An extension spring pulls between two moving links. This post stands on a link's flat face and holds one end of it.

- Spring: 15 mm outside, 2.2 mm wire, with a hook in line with the spring's axis. Its pull is 99 to 228 N, parallel to the link's face.
- The spring's coils must not touch the link's face.
- The hook turns on the post as the links swing, and must not slip off or creep along it.
- Link: 4.76 mm thick, with a 5.5 mm hole for an M5 x 16 screw, whose head lies on the far face.
- Nothing limits the space outside the link.

Make four a year, for indoor use without grease.

The spring's radius is 7.5 mm, so the hook has to run further than that from the link. I put the middle of its groove 8.5 mm out, which leaves 1 mm under the coils while the hook runs in the middle, and keeps the lever short. The groove lets the wire move 0.4 mm toward the link, so the shoulder at the post's foot is 7 mm long, which leaves 0.6 mm with the hook hard against it. A shoulder of 6.48 mm leaves only 0.08 mm there: a spring 0.16 mm over its 15 mm touches the link.

The groove is 3 mm wide for 2.2 mm wire and 9.6 mm across, between shoulders of 12 mm. The 1.2 mm step keeps the hook in place. A hook turning under 228 N would wear aluminium, so the post is C45 steel.

An M5 thread runs through. The screw reaches 11.2 mm into a post 13 mm long, so its tip stays inside. With the hook at the groove's outer side the lever is 8.9 mm, and the pull tries to tip the post with 228 x 8.9 = 2,029 N mm. On the chamfered foot, 11.2 mm across, 2,029 / 5.6 = 362 N of clamping resists that, far less than an M5 screw gives. Everything is turned and threaded from bar.

The model, in OpenSCAD:

```openscad
// Spring post.

$fn = 96;

MID = 4.76;
LEAD_IN = 0.4;  // outer corners are chamfered, but not at a groove
UPRIGHT_X = 25.4;
FOLD_PLAY = 0.6;  // at each face of a link, on all its pivots: room for the plates' thickness as rolled
FOLD_X = UPRIGHT_X + MID + FOLD_PLAY;
FOLD_OUT = FOLD_X + MID;
FOLD_SPRING_X = 44.02;
SPRING_POST_D = 12;  // the coils clear the link by 0.6 with the hook hard against the post's foot

FOOT_LENGTH = FOLD_SPRING_X - FOLD_OUT - 1.5;
GROOVE_D = 9.6;  // the spring's hook lies in the groove
GROOVE_LENGTH = 3;
HEAD_LENGTH = 3;
BORE = 5;

eps = 0.01;

module spring_post() {
    radius = SPRING_POST_D / 2;
    groove_z = FOOT_LENGTH;
    head_z = groove_z + GROOVE_LENGTH;
    length = head_z + HEAD_LENGTH;

    difference() {
        rotate_extrude()
            polygon([
                [0, 0],
                [radius - LEAD_IN, 0],
                [radius, LEAD_IN],
                [radius, groove_z],
                [GROOVE_D / 2, groove_z],
                [GROOVE_D / 2, head_z],
                [radius, head_z],
                [radius, length - LEAD_IN],
                [radius - LEAD_IN, length],
                [0, length]
            ]);
        translate([0, 0, -eps])
            cylinder(d = BORE, h = length + 2 * eps);
    }
}

spring_post();
```
